- Joins a servo motor to the bearing block below it, in line, inside a square tube of 82 mm bore.
- Datum: the block's upper face, on the screw's axis. The motor's face is at height 79 mm.
- Block: a centring spigot 56 mm in diameter and 3 high; four M5 screws come up from below on a 66 x 32 mm rectangle.
- Motor: 80 mm square flange, pilot 70 mm in diameter and 3 high, four M6 screws from above on a 90 mm circle at 45 degrees.
- A jaw coupling of 40 mm diameter turns inside, from height 11 to 61. Its jaws mesh between 28 and 44. The upper hub's clamp screw, with a 4 mm hex key, lies across the axis at height 52.5, 14.5 mm off centre.
- Load: 3.8 N m peak and a motor of 2.4 kg, shaken at up to 100 Hz. No thrust.
- Quantity: 1,200 a year.

The coupling needs motor and screw on one axis, so both centring bores are cut in one setting. The part is milled from 6061-T6 square bar, 79 mm long.

The outside is 80 mm square like the motor's flange, with 6 mm cut off the corners, and slides into the 82 mm tube. A 56 mm bore runs right through: it fits the block's spigot and leaves 8 mm round the coupling. At the top it opens to 70 mm, 4 mm deep, so the 3 mm pilot never bottoms and the motor seats on its flange.

Below the pilot that leaves walls of 12 mm at the thinnest, enough for M5 threads 14 mm deep from below. The M6 threads, also 14 mm deep, sit in the corners.

Two opposite windows, 36 x 44 mm, show the jaws as they mesh and let a key reach the upper clamp screw. Their 8 mm corners suit a stout cutter.

CAD program (CadQuery, mm):

```python
"""Motor adapter."""

import math
import cadquery as cq

PITCH = {2.5: 0.45, 3: 0.5, 4: 0.7, 5: 0.8, 6: 1.0, 8: 1.25}
DRILL_POINT = 140
LEAD_IN = 0.5
STROKE = 60
RUN_OUT = 2
GUIDE_L = 70
LOW_BUFFER, BUFFER_SEAT = (56, 49, 10), 2  # outside, bore, height
TOP_BUFFER = (42, 26, 18)
CARRIER_T = 10
NUT_FLANGE_T = 10
STOP_T = 4
LOCK_THREAD_L = 12
BEARING_W = 10
THRUST_H = 170
THRUST_T = 39
SPIGOT_D = 56
RETAINER_T = 4
HUB_L = 17
JAW_GAP = 16
MOTOR_W = 80
MOTOR_PILOT = 70
MOTOR_PCD = 90
SHAFT_L = 35
PILOT_L, MOTOR_TAP, MOTOR_CORNER = 3, 14, 6
ADAPTER_SCREW_PITCH = (66, 32)
ADAPTER_TAP = 14
ADAPTER_WINDOW = (36, 44, 8)
BUFFER_H = GUIDE_L - BUFFER_SEAT
CARRIER_H = BUFFER_H + LOW_BUFFER[2] + RUN_OUT  # underside of its flange
NUT_H = CARRIER_H + CARRIER_T  # underside of the nut's flange
STOP_H = NUT_H + NUT_FLANGE_T
RETAINER_H = STOP_H + STOP_T + STROKE + RUN_OUT + TOP_BUFFER[2]
BEARING_H = RETAINER_H + RETAINER_T
LOCKNUT_H = BEARING_H + 2 * BEARING_W
HUB_H = LOCKNUT_H + LOCK_THREAD_L
MOTOR_H = HUB_H + HUB_L + JAW_GAP + SHAFT_L
ADAPTER_L = MOTOR_H - THRUST_H - THRUST_T


def grid(width, length):
    return [(x * width / 2, y * length / 2) for x, y in ((-1, -1), (1, -1), (1, 1), (-1, 1))]


def polar(diameter, angles):
    return [(diameter / 2 * math.cos(math.radians(a)), diameter / 2 * math.sin(math.radians(a))) for a in angles]


def evenly(count, start=0):
    return [start + 360 * k / count for k in range(count)]


def turned(points):
    """A round piece from its half section (diameter, z)."""
    return cq.Workplane("XZ").polyline([(d / 2, z) for d, z in points]).close().revolve(360, (0, 0), (0, 1))


def drill_depth(d, depth):
    return depth + 2 * PITCH[d]


def point_length(d):
    return d / 2 / math.tan(math.radians(DRILL_POINT / 2))


def tapped(d, depth):
    """A blind tapped hole, down from z = 0."""
    core, full = d - PITCH[d], drill_depth(d, depth)
    return turned([(0, 0), (d, 0), (d, -depth), (core, -depth), (core, -full), (0, -full - point_length(core))])


adapter = (
    cq.Workplane("XY")
    .rect(MOTOR_W, MOTOR_W)
    .extrude(ADAPTER_L)
    .edges("|Z")
    .chamfer(MOTOR_CORNER)
    .faces(">Z")
    .workplane(origin=(0, 0, ADAPTER_L))
    .cboreHole(SPIGOT_D, MOTOR_PILOT, PILOT_L + 1)
    .faces("<Z or >Z")
    .edges("%CIRCLE")
    .chamfer(LEAD_IN)
)

window_w, window_h, window_r = ADAPTER_WINDOW
window = (
    cq.Workplane("XZ", origin=(0, 0, ADAPTER_L / 2))
    .rect(window_w, window_h)
    .extrude(MOTOR_W, both=True)
    .edges("|Y")
    .fillet(window_r)
)
adapter = adapter.cut(window)

motor_hole = tapped(6, MOTOR_TAP)
for x, y in polar(MOTOR_PCD, evenly(4, 45)):
    adapter = adapter.cut(motor_hole.translate((x, y, ADAPTER_L)))

screw_hole = tapped(5, ADAPTER_TAP).rotate((0, 0, 0), (1, 0, 0), 180)
for x, y in grid(*ADAPTER_SCREW_PITCH):
    adapter = adapter.cut(screw_hole.translate((x, y, 0)))

result = adapter
```
